- Clamps a hollow mitre gear on the end of a robot's drive shaft, from inside the gear.
- Datum: the gear's inner web, which the nut presses on.
- Shaft: M25 × 1 thread, ending 6 mm above the web.
- Gear bore round the nut: 32 mm.
- A ball bearing with a 32 mm outer ring sits in the same bore, from 7 mm above the web. It needs a square shoulder for that ring; its inner ring, about 20 mm across, must stay free.
- The gear pushes along the shaft with up to 0.6 kN, in both directions.
- Only a tubular tool from the open end can reach it.
- Runs in grease, reversing, at about 1,700 rpm.
- 400 a year.

Two jobs share 7 mm of length: clamping the gear and giving the bearing its shoulder. The nut is therefore exactly 7 mm long, with both faces square to the thread.

Its outside is 31.5 mm, which leaves 0.25 mm all round in the bore. The face is a ring from 25 to 31.5 mm, so it meets the bearing's outer ring and stays clear of the inner one. The shaft stops 1 mm below that face and cannot touch the bearing.

There is no room for spanner flats. Two slots, 4 mm wide and 2 mm deep, cross the face and make four notches for a castle socket. They leave most of the ring as a shoulder.

Nor is there room for a tab washer, so anaerobic compound locks the thread. About five full turns carry 0.6 kN with ease.

The nut is turned and threaded from a slice of 42CrMo4 bar, which keeps the notches from being torn by the socket, and is slotted in soft jaws.

The part in CadQuery (millimetres):

```python
"""Gear nut. A castle socket tightens it inside the hollow gear, which it draws against a shim and a bearing on the shaft behind the gear.
Its slotted face is the shoulder for the 32 mm bearing, and its thread is locked with anaerobic compound"""

import cadquery as cq

NUT_D = 31.5
NUT_LENGTH = 7
NUT_THREAD = 25
NUT_SLOT = (4, 2)

nut = (
    cq.Workplane("XY")
    .circle(NUT_D / 2)
    .circle(NUT_THREAD / 2)
    .extrude(NUT_LENGTH)
    .edges("%CIRCLE")
    .chamfer(0.3)
)

# spanner slot
slot = (
    cq.Workplane("XY")
    .workplane(offset=NUT_LENGTH - NUT_SLOT[1])
    .rect(NUT_D + 3 * NUT_SLOT[0], NUT_SLOT[0])
    .extrude(NUT_SLOT[1])
)
for turn in (0, 90):
    nut = nut.cut(slot.rotate((0, 0, 0), (0, 0, 1), turn))

result = nut
```
